This part closes the rear of a 25 mm air cylinder and lets the supply air in from the side. Measure from the plane where its body meets the barrel side, positive toward the piston. The barrel's end starts at 0.5 mm, narrows to 22.2 mm inside at 1.5 mm, and widens in a cone to its 25 mm bore at 4.4 mm; outside it is 26.5 mm. An O-ring 22 x 1.5 seals in that bore. A stop pad has an 18.8 mm body from 6 to 9 mm, with a 20 mm rim, 1 mm thick, at its back, and passes on blows of up to 1400 N. A 10 mm screw head on the axis comes to 3 mm at worst. Air at up to 1.0 MPa, proof 1.5 MPa, arrives through an R 1/8 taper fitting, tightened while a 30 mm spanner holds the cap. The rear face must be plain. We need 20,000 a year.

Proof pressure pushes the cap off with 1.5 x 491 = 736 N and a blow with up to 1400 N, so the spigot carries a groove and cone that match the barrel's end and hold all round. I turn it from 6061-T6 bar, mill four flats 30 mm apart, tap the port and anodise it.

The body is 33.5 mm round and 15 mm long. The O-ring groove's floor lies 1.2 mm below the bore, which squeezes the 1.5 mm cord by a fifth. The pad's recess is undercut to 20 mm so that the rim snaps in.

A 12 mm pocket reaches down to 2 mm from the datum, 1 mm beyond the screw head's worst place. The Rp 1/8 port has 7.4 mm of full thread and is 10.7 mm deep, with room for the tap. A 3 mm hole joins it to a 5 mm way on the axis, which leaves the rear face closed.

CAD program (build123d, mm):

```python
"""Rear cap."""

import math
from build123d import *

BORE = 25
EDGE = 0.2  # broken edges
SMALL_LEAD = 0.3
SEAL_LEAD = 20  # degrees, on the ends that pass a seal
DRILL_POINT = 140
CAP_D = 33.5
CAP_AF = 30  # four flats for a 30 mm spanner
REAR_L = 15
COLLAR_L = 0.5  # as wide as the barrel, whose end stops on it
SPIGOT_D, SPIGOT_L = BORE - 0.04, 9
SPIGOT_LEAD = 1
CORD_DEPTH, CORD_GROOVE_W = 1.2, 2  # squeezes a cord by a fifth
CAP_RING_Z = 6.2
CONE_Z = 4.4  # top of the groove's slope
REAR_WAY_D, REAR_WAY_L = 5, 18.5  # air way from the port to the piston
POCKET_D, POCKET_L = 12, 7  # clears the piston screw's head even with the pads squashed flat
PORT_D = 9.728
PORT_MINOR = 8.62  # the thread seals on its crests, which ISO 7-1 holds to 8.495 to 8.637
PORT_SINK_D = 10.3
PORT_IN = 7.5  # from the body's outer face
SUPPLY_THREAD_L = 7.4  # full thread, for the longest R 1/8 that ISO 7-1 allows
TAP_LEAD, TAP_ROOM = 1.8, 1.5  # a bottoming tap's two unfinished threads, and the room under its tip
ORIFICE_D = 3
BARREL_D = 26.5
NECK_D = 23.8
NECK_WALL = 0.8  # rolling thickens the wall a little
NECK_Z = 1.5
BUMPER_D = 18.8
BUMPER_T = 3
BUMPER_RIM_D = 20
BUMPER_GROOVE_W = 1.1
GROOVE_D = NECK_D - 2 * NECK_WALL
COLLAR_D = BARREL_D
REAR_PORT_DEPTH = SUPPLY_THREAD_L + TAP_LEAD + TAP_ROOM
BUMPER_Z = SPIGOT_L - BUMPER_T
DOWN = (Align.CENTER, Align.CENTER, Align.MAX)


def slope(length, degrees):
    return length * math.tan(math.radians(degrees))


def half_section(*corners):
    """A half section to revolve about Z, from its corners (diameter, z)."""
    with BuildSketch(Plane.XZ) as section:
        with BuildLine():
            Polyline([(d / 2, z) for d, z in corners], close=True)
        make_face()
    return section.sketch


def band(inner_d, outer_d, z, width):
    """The half section of a ring or groove that starts at z."""
    return half_section((inner_d, z), (outer_d, z), (outer_d, z + width), (inner_d, z + width))


def drilled(d, mouth_z, depth, way):
    """The half section of a blind hole with its drill point; way is -1 for one that runs down."""
    floor = mouth_z + way * depth
    return half_section((0, mouth_z), (d, mouth_z), (d, floor), (0, floor + way * slope(d / 2, 90 - DRILL_POINT / 2)))


def rims(builder, d, *heights):
    """The circular edges about Z of that diameter at those heights."""
    circles = builder.edges().filter_by(GeomType.CIRCLE)
    return [e for e in circles if abs(2 * e.radius - d) < 1e-3 and any((e.arc_center - Vector(0, 0, z)).length < 1e-3 for z in heights)]


def cap_blank(length, port_depth):
    """The cap before its pocket and air way: body with four flats, port, spigot for the rolled joint and the bumper's seat."""
    with BuildPart() as cap:
        Cylinder(CAP_D / 2, length, align=DOWN)
        chamfer(rims(cap, CAP_D, 0, -length), EDGE)
        Box(CAP_AF, CAP_AF, length, align=DOWN, mode=Mode.INTERSECT)
        # Collar, the groove that the barrel is rolled into, and the spigot with its lead-in
        revolve(half_section((0, 0), (COLLAR_D, 0), (COLLAR_D, COLLAR_L), (GROOVE_D, COLLAR_L), (GROOVE_D, NECK_Z), (SPIGOT_D, CONE_Z),
                             (SPIGOT_D, SPIGOT_L - SPIGOT_LEAD), (SPIGOT_D - 2 * slope(SPIGOT_LEAD, SEAL_LEAD), SPIGOT_L), (0, SPIGOT_L)), Axis.Z)
        revolve(band(BORE - 2 * CORD_DEPTH, BORE, CAP_RING_Z - CORD_GROOVE_W / 2, CORD_GROOVE_W), Axis.Z, mode=Mode.SUBTRACT)
        # Bumper's recess, undercut for its rim
        revolve(band(0, BUMPER_D, BUMPER_Z, BUMPER_T), Axis.Z, mode=Mode.SUBTRACT)
        revolve(band(0, BUMPER_RIM_D, BUMPER_Z, BUMPER_GROOVE_W), Axis.Z, mode=Mode.SUBTRACT)
        chamfer(rims(cap, BUMPER_D, SPIGOT_L), SMALL_LEAD)
        # Port with a flat floor and the orifice to the middle
        with Locations(Plane((CAP_AF / 2, 0, PORT_IN - length), z_dir=(1, 0, 0))):
            Cylinder(PORT_D / 2, port_depth - TAP_ROOM, align=DOWN, mode=Mode.SUBTRACT)
            Cylinder(PORT_MINOR / 2, port_depth, align=DOWN, mode=Mode.SUBTRACT)
            Cylinder(ORIFICE_D / 2, CAP_AF / 2, align=DOWN, mode=Mode.SUBTRACT)
            Cone(PORT_MINOR / 2, PORT_SINK_D / 2, (PORT_SINK_D - PORT_MINOR) / 2, align=DOWN, mode=Mode.SUBTRACT)
    return cap.part


with BuildPart() as cap:
    add(cap_blank(REAR_L, REAR_PORT_DEPTH))
    revolve(drilled(POCKET_D, SPIGOT_L, POCKET_L, -1), Axis.Z, mode=Mode.SUBTRACT)
    revolve(drilled(REAR_WAY_D, SPIGOT_L, REAR_WAY_L, -1), Axis.Z, mode=Mode.SUBTRACT)

result = cap.part
```
